Strokes of a pick scratch a guitar's soft soundboard beside the soundhole, on the treble side, and that area needs a shield. From the soundhole's centre: the hole has a 47 mm radius and a decorative ring, flush with the surface, ends at 61.45 mm and should stay visible; a fine ring outside it may be covered. The edge inlay comes closest at the waist, 102 mm to the treble side and 16 mm towards the tail. The bridge begins 163 mm towards the tail. The soundboard is arched across to 12 m radius, and the strings run about 10 mm above it. The shield must not hinder the soundboard's movement noticeably. 400 a year.

A shield on a vibrating plate should be as light as it can be, so I use acetate sheet only 0.5 mm thick. It is tough enough for a pick and limp enough to take the 12 m arch as it is pressed down, so it can be cut flat with no forming. Adhesive film holds it over its whole area, which stops it buzzing.

The inner edge is an arc of 61.45 mm radius that follows the ring's outer edge and leaves the ring in view. The rest is one smooth curve. It starts 37 mm on the neck side of the hole's centre, swells to about 102 mm from the centreline where downstrokes land, and ends about 118 mm towards the tail. That keeps it at least 5 mm inside the edge inlay at the waist and some 45 mm short of the bridge, where the soundboard moves most.

The model, in OpenSCAD:

```openscad
// Pickguard.

$fn = 96;

DEPTH = 108;
TOP_R = 12000;
RINGS = [[51, 1.4], [59, 4.9], [66, 1.4]];  // rosette: middle radius, width
GUARD_T = 0.5;
GUARD = [[49, 37], [61, 29], [81, 7], [93, -19], [100, -50], [102, -80], [98, -100], [86, -113], [58, -118], [30, -113], [18, -100], [15, -80], [16.5, -59]];  // from the soundhole's centre

SPAN_STEPS = 24;  // segments between two points of the spline
ARC_STEPS = 120;  // segments along the rosette

// chord length from the first point to point i
function knot(p, i) = i == 0 ? 0 : knot(p, i - 1) + norm(p[i] - p[i - 1]);

// tangent at point k[0] of the cubic through the four points k
function end_tangent(p, t, k) =
    [1, 1, 1] * [
        for (j = [1:3])
            let (
                a = t[k[j]] - t[k[0]],
                b = t[k[j % 3 + 1]] - t[k[0]],
                c = t[k[(j + 1) % 3 + 1]] - t[k[0]]
            )
            (p[k[j]] - p[k[0]]) / a * b * c / ((b - a) * (c - a))
    ];

// tangents from point i on, where tangent i-1 = d - c * tangent i
function inner_tangents(p, t, last, i, c, d) =
    i == len(p) - 1 ? [last] :
    let (
        h0 = t[i] - t[i - 1],
        h1 = t[i + 1] - t[i],
        den = 2 * (h0 + h1) - h1 * c,
        rhs = 3 * (h1 / h0 * (p[i] - p[i - 1]) + h0 / h1 * (p[i + 1] - p[i])),
        ci = h0 / den,
        di = (rhs - h1 * d) / den,
        rest = inner_tangents(p, t, last, i + 1, ci, di)
    )
    concat([di - ci * rest[0]], rest);

// smooth cubic spline through the points p
function spline(p) =
    let (
        n = len(p) - 1,
        t = [for (i = [0:n]) knot(p, i)],
        first = end_tangent(p, t, [0, 1, 2, 3]),
        last = end_tangent(p, t, [n, n - 1, n - 2, n - 3]),
        m = concat([first], inner_tangents(p, t, last, 1, 0, first))
    )
    concat(
        [
            for (i = [0:n - 1], s = [0:SPAN_STEPS - 1])
                let (u = s / SPAN_STEPS, v = 1 - u, h = t[i + 1] - t[i])
                (1 + 2 * u) * v * v * p[i] + u * v * v * h * m[i]
                + u * u * (3 - 2 * u) * p[i + 1] - u * u * v * h * m[i + 1]
        ],
        [p[n]]
    );

// counterclockwise arc of radius r from a to b, without its ends
function radius_arc(a, b, r) =
    let (
        chord = b - a,
        l = norm(chord),
        c = (a + b) / 2 + [-chord[1], chord[0]] / l * sqrt(r * r - l * l / 4),
        a0 = atan2(a[1] - c[1], a[0] - c[0]),
        a1 = atan2(b[1] - c[1], b[0] - c[0])
    )
    [
        for (i = [1:ARC_STEPS - 1])
            let (w = a0 + (a1 - a0) * i / ARC_STEPS)
            c + r * [cos(w), sin(w)]
    ];

module guard_outline() {
    polygon(concat(
        spline(GUARD),
        radius_arc(GUARD[len(GUARD) - 1], GUARD[0], RINGS[1][0] + RINGS[1][1] / 2)
    ));
}

// a sheet that lies on the arched top
module sheet() {
    function arch(r, x) = [x, sqrt(r * r - x * x) - TOP_R];

    translate([0, 100, 0])
        rotate([90, 0, 0])
            linear_extrude(height = 300)
                polygon(concat(
                    [for (x = [0:5:110]) arch(TOP_R, x)],
                    [for (x = [110:-5:0]) arch(TOP_R + GUARD_T, x)]
                ));
}

module wood() {
    linear_extrude(height = 2 * (DEPTH + 2), center = true)
        guard_outline();
}

intersection() {
    wood();
    sheet();
}
```
